A mobile robot charges by driving up to a dock whose sprung pins, with 4 mm tips, press on two level conductors on its front. Each conductor carries 4 A at 29.2 V. The robot may arrive 20 mm to either side and 3 mm high or low. The conductors' centre lines are 18 mm apart, one above the other, on an insulating block 84 mm wide and 35 high. Their faces must stay within 7 mm of the block's face, behind the robot's bumper. The block is open at the back, where the lead comes in and where a tool can reach. Pins wipe the surface several times a day. 400 are needed each year.

The pin's reach sets the face: 3 mm of height error plus a 2 mm tip radius asks 5 mm either side of the centre line, so the strip is 10 mm high. That leaves 8 mm of insulation between the two. Sideways the tip reaches 22 mm from the middle.

Two M4 threads, 25 mm from the middle, lie just outside that reach, and let the strip be screwed on from behind with no heads on the contact face. With round ends beyond them the strip is 70 mm long. At 4 mm thick it gives the M4 threads more than five turns.

It is laser-cut from brass, which conducts well and lets the lead be soldered to its back. Nickel plating keeps the face from tarnishing.

The part in build123d (millimetres):

```python
"""Charge strip."""

from build123d import *

CHARGE_STRIP = (70, 10, 4)
CHARGE_SCREW_Y = (-25, 25)


def holes(*patterns):
    """Patterns of (diameter, spots); one at a thread's own diameter is tapped."""
    with BuildSketch() as pattern:
        for d, spots in patterns:
            with Locations(*spots):
                Circle(d / 2)
    return pattern.sketch


with BuildPart() as strip:
    with BuildSketch():
        SlotOverall(*CHARGE_STRIP[:2])
    extrude(amount=CHARGE_STRIP[2])
    extrude(holes((4, [(y, 0) for y in CHARGE_SCREW_Y])), CHARGE_STRIP[2], mode=Mode.SUBTRACT)

result = strip.part
```
